Design the driving gear and shaft for the front section of a double hydraulic pump; it also drives the rear section. Axial positions in mm run from the mounting face, positive into the pump.

- Motor hub: bore 17.46 mm, key 4.76 x 22.2 mm, shaft end at -31.8. The hub must clear a pilot that reaches -6.4.
- Lip seal for an 18 mm shaft: 0.2 to 7.2.
- Bushes, 18 mm bore: 23.5 to 43.5 and 75.5 to 95.5.
- Bearing block faces: 44.5 and 74.5, with 0.05 to 0.2 mm total end play.
- Driven gear: 12 teeth, module 2.5, 20°, shift 0.5, centres 32 mm, ratio 1:1. Housing bore 37.3 mm.
- Splined sleeve, from 106.5: 20 teeth, module 0.8, 25°. The next shaft starts at 119.5.
- Displacement: 16.2 cm³ a turn.
- Loads: 105 N m in, 33 N m on to the sleeve, 21 kN sideways on the teeth.
- 700 to 3,000 rpm in mineral oil, up to 80 °C.
- 3,000 a year.

Gear and shaft are one piece. The tooth roots lie only 4.15 outside the 17.95 shaft, which leaves little for a keyway in a separate gear. I turn and hob it from 20MnCr5, case-harden it against wear, and grind the journals and side faces.

Teeth 29.88 wide give the 16.2 cm³ and leave 0.12 of end play. The tips, 37.24 across, clear the bore by 0.03.

Each journal takes half the side load, 11 from the gear face: 10,500 x 11 / 568 = 203 MPa in bending. The 0.8 fillet at its root ends before the bush, which starts 1 further out.

Under the open keyway a 14.76 circle remains, with 166 MPa of shear at 105 N m. A short cone, starting at -7.9, stops a sharp-edged hub about 1.5 short of the pilot.

The spline is 17.6 across, so it passes through the 18 bush. The 13.9 neck beside it lies just below the spline's 14.0 root, so the hob can run out.

The model, in FreeCAD:

```python
"""Front drive gear."""

import math
import FreeCAD as App
import Part
from FreeCAD import Vector

MODULE, TEETH, SHIFT, PRESSURE_ANGLE, BACKLASH = 2.5, 12, 0.5, 20, 0.1
BORE_D = 37.3
TIP_D = BORE_D - 0.06  # the tips cut their track at the inlet on the run-in stand; the pump is flushed after it
BUSH_ID = 18
JOURNAL_D, JOURNAL_L, JOURNAL_FILLET, CHAMFER = BUSH_ID - 0.05, 21.5, 0.8, 0.5
CENTRE_D, CENTRE_ANGLE = 3, 60  # centre holes for grinding
SHAFT_D, SHAFT_OUT, SHAFT_L, SHAFT_CHAMFER = 17.46, 31.8, 23.9, 1  # the SAE J744 shoulder stops the hub before the pilot
KEY_W = 4.76
KEYWAY_W = 4.73
KEY_L = 22.2
KEY_DEPTH = 2.7
KEY_START = 1
KEYWAY_FILLET = 0.2
SPLINE_MODULE, SPLINE_TEETH, SPLINE_PLAY = 0.8, 20, 0.12
SPLINE_ANGLE = 25
SPLINE_D, SPLINE_L, NECK_D, NECK_L = 17.6, 12, 13.9, 10.5
FRONT_L = 74
BLOCK_L = 22
END_PLAY = 0.12
FRONT_FACE = FRONT_L - 2 * BLOCK_L - END_PLAY
FLANGE_L = 22.5
FRONT_X = FLANGE_L + FRONT_L / 2
SHAFT_END = -FRONT_X - SHAFT_OUT  # from the middle of the front drive gear
KEY_AT = SHAFT_END + KEY_START  # its square end


def polar(r, degrees):
    return Vector(r * math.cos(math.radians(degrees)), r * math.sin(math.radians(degrees)), 0)


def turned(points, rounds, radius):
    """A solid of revolution about z through (r, z) points; the corners in rounds get a radius."""
    section = Part.Face(Part.makePolygon([Vector(r, 0, z) for r, z in points + points[:1]]))
    solid = section.revolve(Vector(0, 0, 0), Vector(0, 0, 1), 360)
    corners = [e for e in solid.Edges if isinstance(e.Curve, Part.Circle)
               and any(abs(e.Curve.Radius - r) < 1e-6 and abs(e.Curve.Center.z - z) < 1e-6 for r, z in rounds)]
    return solid.makeFillet(radius, corners)


def point_length(d, angle):
    return d / 2 / math.tan(math.radians(angle / 2))


def tangent_arc(start, end, tangent):
    """An arc that leaves start along the unit vector tangent."""
    chord = end - start
    along = chord / chord.Length
    middle = start + (tangent + along) * (chord.Length / 2 / (1 + tangent.dot(along)))
    return Part.Arc(start, middle, end).toShape()


def spline(points):
    curve = Part.BSplineCurve()
    curve.interpolate(points)
    return curve.toShape()


def toothed(module, teeth, angle, tip_d, shift=0, backlash=0):
    """The section of an involute gear or spline."""
    alpha, pitch_r, step = math.radians(angle), module * teeth / 2, 360 / teeth
    base_r, root_r = pitch_r * math.cos(alpha), pitch_r - (1.25 - shift) * module
    thickness = module * (math.pi / 2 + 2 * shift * math.tan(alpha)) - backlash
    half = thickness / 2 / pitch_r + math.tan(alpha) - alpha
    first = math.tan(alpha) - (1 - shift) * module / math.sin(alpha) / base_r
    last = math.sqrt((tip_d / 2 / base_r) ** 2 - 1)
    rolls = [first + (last - first) * k / 6 for k in range(7)]
    flank = [(base_r * math.hypot(1, t), math.degrees(half - t + math.atan(t))) for t in rolls]
    foot = flank[0][1] + 0.6 * (step / 2 - flank[0][1])  # where the root fillet ends
    edges = []
    for at in (k * step for k in range(teeth)):
        rising = [polar(r, at - a) for r, a in flank]
        falling = [polar(r, at + a) for r, a in reversed(flank)]
        edges += [
            tangent_arc(polar(root_r, at - foot), rising[0], polar(1, at - foot + 90)),
            spline(rising),
            Part.Arc(rising[-1], polar(tip_d / 2, at), falling[0]).toShape(),
            spline(falling),
            tangent_arc(polar(root_r, at + foot), falling[-1], polar(1, at + foot - 90)),
            Part.Arc(polar(root_r, at + foot), polar(root_r, at + step / 2), polar(root_r, at + step - foot)).toShape(),
        ]
    return Part.Face(Part.Wire(edges))


def around(section, r):
    """The disc of radius r less the section."""
    disc = Part.Face(Part.Wire(Part.makeCircle(r)))
    return disc.cut(section).Faces[0]


def shaft_end(kind, face):
    """One end of a gear's shaft as (r, distance from the gear's middle): plain, splined or keyed."""
    r, end = JOURNAL_D / 2, face / 2 + JOURNAL_L
    if kind == "keyed":
        nose, tip = SHAFT_D / 2, -SHAFT_END
        return [(r, face / 2), (r, tip - SHAFT_L - 1), (nose, tip - SHAFT_L), (nose, tip - SHAFT_CHAMFER),
                (nose - SHAFT_CHAMFER, tip)]
    if kind == "splined":
        neck, spline_r, start = NECK_D / 2, SPLINE_D / 2, end + NECK_L
        return [(r, face / 2), (r, end - CHAMFER), (r - CHAMFER, end), (neck, end), (neck, start - spline_r + neck),
                (spline_r, start), (spline_r, start + SPLINE_L - CHAMFER), (spline_r - CHAMFER, start + SPLINE_L)]
    return [(r, face / 2), (r, end - CHAMFER), (r - CHAMFER, end)]


def make_gear(face, front, rear):
    """A gear in one piece with its shaft, z = 0 in the middle of the teeth."""
    profile, rounds = [], []
    for way, kind in ((-1, front), (1, rear)):
        end = shaft_end(kind, face)
        tip = end[-1][1]
        half = [(TIP_D / 2, face / 2), *end, (CENTRE_D / 2, tip), (0, tip - point_length(CENTRE_D, CENTRE_ANGLE))]
        profile += [(r, way * z) for r, z in half[::way]]
        rounds += [(r, way * z) for r, z in ([end[0], end[3]] if kind == "splined" else [end[0]])]
    gear = turned(profile, rounds, JOURNAL_FILLET)
    gear = gear.rotated(Vector(0, 0, 0), Vector(0, 0, 1), 45)  # the seam falls in a gap of the teeth and of the spline
    gaps = around(toothed(MODULE, TEETH, PRESSURE_ANGLE, BORE_D + 0.2, SHIFT, BACKLASH), TIP_D)
    gear = gear.cut(gaps.translated(Vector(0, 0, -face)).extrude(Vector(0, 0, 2 * face)))
    for way, kind in ((-1, front), (1, rear)):
        if kind == "splined":
            gaps = around(toothed(SPLINE_MODULE, SPLINE_TEETH, SPLINE_ANGLE, SPLINE_D + 0.1, backlash=SPLINE_PLAY),
                          SPLINE_D)
            start = Vector(0, 0, way * (face / 2 + JOURNAL_L + NECK_L / 2))
            gear = gear.cut(gaps.translated(start).extrude(Vector(0, 0, way * (NECK_L + SPLINE_L))))
    return gear


KEY_SEAT = SHAFT_D / 2 - KEY_DEPTH  # x of the keyway's floor

w = KEYWAY_W / 2
low, high = KEY_AT - KEY_L, KEY_AT + KEY_L
a, b = Vector(KEY_SEAT, w, low + w), Vector(KEY_SEAT, w, high - w)
c, d = Vector(KEY_SEAT, -w, high - w), Vector(KEY_SEAT, -w, low + w)
slot = Part.Wire([
    Part.LineSegment(a, b).toShape(),
    Part.Arc(b, Vector(KEY_SEAT, 0, high), c).toShape(),
    Part.LineSegment(c, d).toShape(),
    Part.Arc(d, Vector(KEY_SEAT, 0, low), a).toShape(),
])
keyway = Part.Face(slot).extrude(Vector(KEY_W, 0, 0))
keyway = keyway.makeFillet(KEYWAY_FILLET, [e for e in keyway.Edges if e.CenterOfMass.x < KEY_SEAT + 0.01])

gear = make_gear(FRONT_FACE, "keyed", "splined")
result = gear.cut(keyway)
Part.show(result)
```
